This sliding gate meters granules from a spreader's hopper; 20,000 a year. Datum: the axis of the 8 mm spinner shaft with the gate fully open; x toward shut, z = 0 the gate's underside. Stroke 27 mm.

- Hopper outlet: lip at z 3.25, 22.4 mm long in x, centred at x 46, dropping back to x 35 at y ±32, and reaching y ±43.
- Guides: bosses, 10.3 to 10.4 mm in diameter where the gate slides on them, at (-20, 0), ending at z 0, and at (54, ±65.5), ending at z 5. Each has a 16 mm washer and a screw head, 4.7 mm deep together.
- A 5 mm link wire pulls at (93, 16): 30 N normally, 400 N if jammed.
- Carried underneath: two throttle plates, 31 x 2.4 mm, centred at y ±28.5, with 22 mm travel and five positions, each held at x -12 by a 2.9 mm tapping screw and a 9 mm washer through its 6.3 mm slot; below them a 2.5 mm plate from x 5 to 80, which slides 90 mm along y. Its two pegs, at x 67 to 76, start with their faces at y -115 and must meet the gate's edge after those 90 mm, at y -25.

Open at least 1,000 mm² in three streams. Salt and grit.

One polypropylene moulding, 3 mm thick, does the metering and carries the three plates. Three ports of 22 x 20 mm open about 1,280 mm². At full stroke they stand 4.8 mm past the outlet, and the fork's end stays 2.8 mm short of it, so the gate seals by overlap.

The rear is forked: one 11 mm slot passes both the shaft and the rear boss. The outer guide slots sit in wings raised 5 mm, so that their washers and screw heads stay above z = 0 and the cross plate slides freely beneath them.

Ribs 2.4 mm deep guide the throttle plates, with five notches 5.5 mm apart for their clicks. Four hooks carry the cross plate. A window above each hook lets the mould form it without a slide. A springy tongue cut into the sheet holds the cross plate at either end of its travel.

The link's eye is 5.5 mm. At 400 N the wire bears on it with about 27 MPa, which leaves polypropylene little in hand.

The part in CadQuery (millimetres):

```python
"""Slider."""

from math import radians, tan
import cadquery as cq

SHAFT_D = 8
GATE_T = 3
STROKE = 27
PLAY = 0.3
PORTS, PORT_L, PORT_W = ((35, -32), (46, 0), (35, 32)), 22, 20
SLIDER_W = 57
TINE_END = -64
FORK_W = 11
WING_X = (17, 64)
WING_Z = 5
GATE_SCREWS = ((-20, 0, -0.05), (54, -65.5, WING_Z - 0.05), (54, 65.5, WING_Z - 0.05))
GATE_EYE, GUIDE_W = (93, 16), 2.6
ADJUSTER_Y, ADJUSTER_W, ADJUSTER_T = 28.5, 31, 2.4
ADJUSTER_SCREW, ADJUSTER_BOSS_D = -12, 6
CLICK_X = -5
CLICK = 1.1
CLICKS = 5
BORDER_X = (5, 80)
BORDER_T = 2.5
BORDER_TRAVEL = 90
PEG_Y = -118
BORDER_TOP = -ADJUSTER_T - PLAY
DETENT, DETENT_L, DETENT_W = (68, 9), 21, 10
CATCH_X = (48, 57)
LINK_HOLE = 5.5


def outline(corners):
    """A sketch through corners (x, y), or (x, y, radius)."""
    points = [c[:2] for c in corners]
    sketch = cq.Sketch().polygon([*points, points[0]])
    for x, y, r in (c for c in corners if len(c) == 3):
        sketch = sketch.vertices(cq.selectors.NearestToPointSelector((x, y, 0))).fillet(r).reset()
    return sketch


def both_sides(corners):
    return [*corners, *[(x, -y, *r) for x, y, *r in reversed(corners)]]


def block(x0, x1, y0, y1, z0, z1):
    return cq.Workplane(origin=(x0, y0, z0)).box(x1 - x0, y1 - y0, z1 - z0, centered=False)


def rib(corners, thick, root, draft=0.6):
    """A rib with the side view (x, z), thinning away from the height root."""
    heights = [c[1] for c in corners]
    low, high = [(thick / 2 - abs(z - root) * tan(radians(draft)), z) for z in (min(heights) - 1, max(heights) + 1)]
    ends = [low, high, (-high[0], high[1]), (-low[0], low[1])]
    wedge = cq.Workplane("YZ").polyline(ends).close().extrude(300, both=True)
    return cq.Workplane("XZ").polyline(corners).close().extrude(thick, both=True).intersect(wedge)


HOOK_Z = BORDER_TOP - BORDER_T - 0.2
HOOKS = [(BORDER_X[0] - PLAY, -50.5, 0), (BORDER_X[0] - PLAY, 50.5, 0), (BORDER_X[1] + PLAY, -18, 180), (BORDER_X[1] + PLAY, 48, 180)]
HOOK_WINDOW = (0, 4.5, -3.3, 3.3)
GUIDE = ADJUSTER_W / 2 + 0.2  # from the adjuster's middle to its guide ribs

wide, notch, fork, front, (ex, ey) = SLIDER_W, PEG_Y + 3 + BORDER_TRAVEL, FORK_W / 2, BORDER_X[1] + 5, GATE_EYE
tine = [(SHAFT_D / 2 + 1, -fork, 5), (TINE_END + 5, -fork), (TINE_END, -7.5, 2), (TINE_END, -45, 2), (-5, -wide, 10)]
nose = [(WING_X[1] + 1.5, -wide), (WING_X[1] + 1.5, notch, 1), (front, notch, 2), (front, ey - 22, 5), (ex + 8, ey - 6, 7), (ex + 8, ey + 6, 7), (front, ey + 22, 5), (front, wide, 3)]
slider = cq.Workplane().placeSketch(outline([*tine, *nose, *both_sides(tine)[len(tine):]])).extrude(GATE_T)

# wing, and the adjuster's boss and guide ribs
x, y, _ = GATE_SCREWS[2]
half = (
    cq.Workplane(origin=(sum(WING_X) / 2, wide - 1.3, GATE_T))
    .rect(WING_X[1] - WING_X[0], 2.6)
    .extrude(WING_Z, taper=0.6)
    .union(block(WING_X[0] + 0.1, WING_X[1] - 0.1, wide - 1, y + 9.5, WING_Z, WING_Z + GATE_T))
    .cut(block(x - STROKE - fork, x + fork, y - fork, y + fork, WING_Z, WING_Z + GATE_T).edges("|Z").fillet(5))
)
boss = cq.Workplane(origin=(ADJUSTER_SCREW, ADJUSTER_Y, 0)).circle(ADJUSTER_BOSS_D / 2).extrude(-ADJUSTER_T - 0.15)
boss_top = cq.Workplane(origin=(ADJUSTER_SCREW, ADJUSTER_Y, GATE_T)).circle(ADJUSTER_BOSS_D / 2 + 0.2).extrude(4, taper=1)
half = half.union(boss).union(boss_top)
for edge in (ADJUSTER_Y - GUIDE - GUIDE_W, ADJUSTER_Y + GUIDE):
    half = half.union(block(CLICK_X - 5, CATCH_X[1] + 1, edge, edge + GUIDE_W, -ADJUSTER_T, 0))
slider = slider.union(half).union(half.mirror("XZ"))

click = (
    cq.Workplane()
    .polyline([(CLICK + 0.4, 0), (0.3, CLICK + 0.1), (-0.3, CLICK + 0.1), (-CLICK - 0.4, 0)])
    .close()
    .extrude(-ADJUSTER_T)
)
for way in (-1, 1):
    for k in range(CLICKS):
        slider = slider.cut(click.translate((CLICK_X + k * PORT_L / (CLICKS - 1), way * ADJUSTER_Y + GUIDE, 0)))
slider = slider.cut(
    cq.Workplane(origin=(0, 0, -GATE_T))
    .pushPoints([(ADJUSTER_SCREW, -ADJUSTER_Y), (ADJUSTER_SCREW, ADJUSTER_Y)])
    .circle(2.3 / 2)
    .extrude(11)
)

slider = slider.union(block(BORDER_X[1] - 3.5, BORDER_X[1] - 1.5, -12, 42, -ADJUSTER_T, 0))
window = block(*HOOK_WINDOW, 0, GATE_T)
hook = rib([(-2.6, 0), (-2.5, HOOK_Z - 2.4), (4, HOOK_Z - 2.4), (4, HOOK_Z), (0.1, HOOK_Z), (0, 0)], 6, 0)
for x, y, turn in HOOKS:
    slider = slider.cut(window.rotate((0, 0, 0), (0, 0, 1), turn).translate((x, y, 0)))
    slider = slider.union(hook.rotate((0, 0, 0), (0, 0, 1), turn).translate((x, y, 0)))

ports = cq.Workplane().pushPoints(PORTS).rect(PORT_L, PORT_W).extrude(GATE_T).edges("|Z").fillet(4)
eye = cq.Workplane().center(*GATE_EYE).circle(LINK_HOLE / 2).extrude(GATE_T)
# the detent's springy tongue
tongue = block(-DETENT_W / 2 - 1.5, DETENT_W / 2 + 1.5, -4, DETENT_L, 0, GATE_T).cut(
    block(-DETENT_W / 2, DETENT_W / 2, -2.5, DETENT_L, 0, GATE_T)
)
slider = slider.cut(ports).cut(eye).cut(tongue.translate((*DETENT, 0)))

detent = rib([(-1.9, 0), (-1.8, BORDER_TOP + 0.6), (0, BORDER_TOP - 1.1), (1.8, BORDER_TOP + 0.6), (1.9, 0)], 5, 0, 1)
slider = slider.union(detent.rotate((0, 0, 0), (0, 0, 1), 90).translate((*DETENT, 0)))

result = slider
```
